This is the left trailing link of a sprung front wheel on a 945 kg sweeper. It joins the axle to the fork leg and carries the spring.

Datum: axle centre at the wheel's mid-plane; x out, y back, z up.
- Axle: 25 mm, clamped against a spacer that ends at x 85.
- Pivot pin: 16 mm, at y −75, z 57. A stop pin, also 16 mm, sits 32 below it. Both are welded into the link and point outward.
- Fork leg: x 95 to 120, y −100 to −50. A bush flange and a shim, 1 mm each, lie between leg and link.
- Spring: 56 mm outside, upright, axis at x 135, y 6. It stands at z 57 on a spigot welded to the link.
- Swing: ±8°. Tyre: 108 wide.
- Worst spring force: 3,400 N.
- Outdoors, salt. 100 a year.

The spring stands 46 mm outside the plate that carries axle and pivot, so its seat is a cantilever. I make both from one piece of 7.94 mm plate and bend the seat outward, which keeps welds out of the most loaded corner.

The seat is 57 mm long. At 3,400 N its bending moment is 156 N·m on 57 × 7.94² / 6 = 599 mm³, or 261 MPa. S235 would yield, so the link is S355. That steel wants a wide bend, so the inside radius is 15 mm.

The plate's inner face is at x 85, against the spacer. Its outer face at 93 leaves just the shim and the bush flange before the leg.

The outline is cut away 14 mm ahead of the seat, so the bend does not tear into the pivot end. The inner corner between this cut and the seat's front edge, at y −21, z 25, has a radius of 6 mm, which ends 3 mm below the bend. It lies in the section that carries the full 261 MPa, and if it were sharp, each bump could start a crack there. The pin holes are reamed to 16 mm because their spacing sets the swing stop. The axle hole has 0.3 mm of play, as the axle is clamped.

The model, in CadQuery:

```python
"""Left link. The origin lies on the road under the tyre, 205 below the axle's centre."""

import cadquery as cq

T8 = 7.94
BEND_R_S355 = {T8: 15}  # inside radii
WHEEL_R = 205
PIVOT_D = 16
LEG_Y = -75
LINK_X = 85
LINK_Z = 262
LINK_STOP = 32
COIL_X = 135
COIL_Y = 6
COIL_Z = LINK_Z
COIL_D = 56
AXLE_D = 25


def make_left_link():
    front, back, relief = COIL_Y - 27, COIL_Y + 30, COIL_Z - 32
    side = [
        (LEG_Y - 24, LINK_Z - LINK_STOP - 24),
        (front, WHEEL_R - 30),
        (back, WHEEL_R - 30),
        (back, relief),
        (front - 14, relief),
        (LEG_Y + 24, LINK_Z + 24),
        (LEG_Y - 24, LINK_Z + 24),
    ]
    side_plane = cq.Workplane("YZ", origin=(LINK_X, 0, 0))
    plate = side_plane.polyline(side).close().extrude(T8).edges("|X").fillet(8)

    # the spring's seat
    section = [
        (COIL_X + COIL_D / 2, COIL_Z),
        (LINK_X, COIL_Z),
        (LINK_X, WHEEL_R),
        (LINK_X + T8, WHEEL_R),
        (LINK_X + T8, COIL_Z - T8),
        (COIL_X + COIL_D / 2, COIL_Z - T8),
    ]
    middle = (front + back) / 2
    seat = (
        cq.Workplane("XZ", origin=(0, back, 0))
        .polyline(section)
        .close()
        .extrude(back - front)
        .edges(cq.selectors.NearestToPointSelector((LINK_X + T8, middle, COIL_Z - T8)))
        .fillet(BEND_R_S355[T8])
        .edges(cq.selectors.NearestToPointSelector((LINK_X, middle, COIL_Z)))
        .fillet(BEND_R_S355[T8] + T8)
    )

    link = (
        plate.union(seat)
        .edges(cq.selectors.NearestToPointSelector((LINK_X + T8 / 2, front, relief)))
        .fillet(6)  # a sharp corner would crack here
    )
    pivots = (
        side_plane.pushPoints([(LEG_Y, LINK_Z), (LEG_Y, LINK_Z - LINK_STOP)])
        .circle(PIVOT_D / 2)
        .extrude(T8)
    )
    axle = side_plane.center(0, WHEEL_R).circle((AXLE_D + 0.3) / 2).extrude(T8)
    return link.cut(pivots).cut(axle)


result = make_left_link()
```
